Guests see this piece first: it covers the outside of a serving robot's left upright. We need 3,000 a year, and it must stand knocks from chairs and daily wiping.

Measure from the floor midway between the wheels, y to the left, z up, in mm. The upright is a 50 mm wide tube, leaning back 7.5°. Its outer face lies at y = 218 below z = 392, at 235 from 428 to 910, and at 218 again above 946. Below, a plastic foot ends at z = 389 with its outer face at y = 223.5; spills must run over this joint, not into it. Above, a cap begins at z = 961.2 with its face at y = 222.5. Both are 95 wide.

An inner cover is held by the same six 2.9 × 9.5 tapping screws, driven from the tray side, 36 either side of the tube's axis at z = 480, 680 and 865. Its 2 mm lands end at y = 222. Stay within y = 250.

The tube bulges outward in the middle, so the skin is a 2.5 mm wall that steps with it: its face lies at y = 238 beside the bulge and comes in to 222.5 to meet the cap. That leaves at least 0.5 mm to the tube. PC-ABS takes knocks, and a straight outward pull forms the whole piece, since it has no side walls.

The lower end reaches down to z = 384 and laps 5 mm over the outside of the foot, so liquid runs past the joint. The upper end stops 0.8 mm short of the cap, which leaves room for growth and moulding tolerance.

No screw shows outside. Six bosses on the inner face reach in to y = 222, passing 8 mm clear of the tube's edges, and meet the inner cover's lands. Each is 6 mm across with a 2.3 mm pilot. The pilot runs down to the wall's inner surface, so no solid lump lies behind the visible face. The ring round it is still 1.9 mm thick at its root, 78% of the wall where 60% is the usual limit, so a faint sink mark can show on a glossy face: give the outside a fine grain to hide it.

The model, in CadQuery:

```python
"""Left outer skin. Drawn from the brief's datum, x forward, then laid in the upright's own axes: origin on the floor, 29 ahead of that datum, z up the upright."""

import math
import cadquery as cq

WALL, SHELL_WALL, GAP = 2.5, 3, 0.2
END_GAP = 0.8  # at the ends of the long skins, for shrinkage and warmth
SIDES = (1, -1)  # left, right
PILOT = {2.2: 1.8, 2.9: 2.3, 3.5: 2.8}  # for tapping screws in plastic
BASE_Y = 234
BASE_TAPER = 3
SKIRT_Z = 25
DECK_Z = 255
LEDGE_Z = DECK_Z + SHELL_WALL
RIM_Z = LEDGE_Z + WALL
FOOT_Z = 389
LEAN, ARCH_X, ARCH_W = 7.5, 29, 95
ARCH_Y, NARROW_Y = 238, 222.5  # outer face beside the trays, and above the upper jog
LOW_JOG, HIGH_JOG, SEAM_Z = (391, 407), (922, 954), 961  # skins and cap part at the seam, to suit their moulds
INNER_Y = 217
SKIN_SCREW_A, SKIN_SCREW_Z = 36, (480, 680, 865)


def cos(degrees):
    return math.cos(math.radians(degrees))


def tan(degrees):
    return math.tan(math.radians(degrees))


def arch_x(z, a=0.0):
    """x of the arch at height z, a ahead of its middle plane."""
    return ARCH_X - z * tan(LEAN) + a / cos(LEAN)


def base_y(z):
    return BASE_Y - (z - SKIRT_Z) * tan(BASE_TAPER)


FOOT_Y = base_y(RIM_Z) + GAP + SHELL_WALL  # the foot's outer face at its root, z = 260.5
FOOT_DRAFT = 0.6


def outline(points):
    """A sketch through (x, y) or (x, y, corner radius)."""
    corners = [p[:2] for p in points]
    sketch = cq.Sketch().polygon([*corners, corners[0]])
    for p in points:
        if len(p) > 2 and p[2]:
            sketch = sketch.reset().vertices(cq.selectors.NearestToPointSelector((*p[:2], 0))).fillet(p[2])
    return sketch.reset()


def beside(points, distance):
    """The line that runs at a distance to the left of (x, y, radius) points; the radii stay concentric."""
    spots = [cq.Vector(*p[:2]) for p in points]
    ways = [(b - a).normalized() for a, b in zip(spots, spots[1:])]
    moved = []
    for point, spot, before, after in zip(points, spots, [ways[0], *ways], [*ways, ways[-1]]):
        to = spot + cq.Vector(-before.y - after.y, before.x + after.x) * (distance / (1 + before.dot(after)))
        moved.append((to.x, to.y, point[2] - math.copysign(1, before.cross(after).z) * distance if len(point) > 2 and point[2] else 0))
    return moved


def strip(points, thickness):
    """The section of a sheet or wall that lies to the left of the line."""
    return outline([*points, *beside(points, thickness)[::-1]])


def peg(point, way, diameter, length, angle):
    """A round boss or core pin that stands on the point and narrows by its draft."""
    return cq.Workplane(obj=cq.Solid.makeCone(diameter / 2, diameter / 2 - length * tan(angle), length, cq.Vector(*point), cq.Vector(*way)))


def foot_y(z):
    return FOOT_Y - (z - RIM_Z) * tan(FOOT_DRAFT)


def outer_line():
    """The white skin's outer face, upward."""
    lap = foot_y(FOOT_Z - 5) + GAP + WALL
    return [(lap, FOOT_Z - 5), (lap, LOW_JOG[0], 3), (ARCH_Y, LOW_JOG[1], 10), (ARCH_Y, HIGH_JOG[0], 16), (NARROW_Y, HIGH_JOG[1], 12), (NARROW_Y, SEAM_Z + GAP - END_GAP)]


def skin_screws():
    return [(arch_x(z, k * SKIN_SCREW_A), z) for z in SKIN_SCREW_Z for k in SIDES]


SKIN_SCREW_Y = INNER_Y + 3  # the floor of the screws' wells

# the slab that the arch lies in
slab = (
    cq.Workplane("XZ")
    .polyline([(arch_x(z, a), z) for z, a in ((300, -ARCH_W / 2), (300, ARCH_W / 2), (1000, ARCH_W / 2), (1000, -ARCH_W / 2))])
    .close()
    .extrude(300, both=True)
)

skin = cq.Workplane("YZ").placeSketch(strip(outer_line(), WALL)).extrude(300, both=True).intersect(slab)
for x, z in skin_screws():  # bosses
    skin = skin.union(peg((x, ARCH_Y - 1, z), (0, -1, 0), 6, ARCH_Y - 1 - SKIN_SCREW_Y - 2, 1))
    skin = skin.cut(peg((x, SKIN_SCREW_Y + 2, z), (0, 1, 0), PILOT[2.9], ARCH_Y - WALL - SKIN_SCREW_Y - 2, 0.5))

result = skin.translate((-ARCH_X, 0, 0)).rotate((0, 0, 0), (0, 1, 0), LEAN)  # z runs up the upright
```
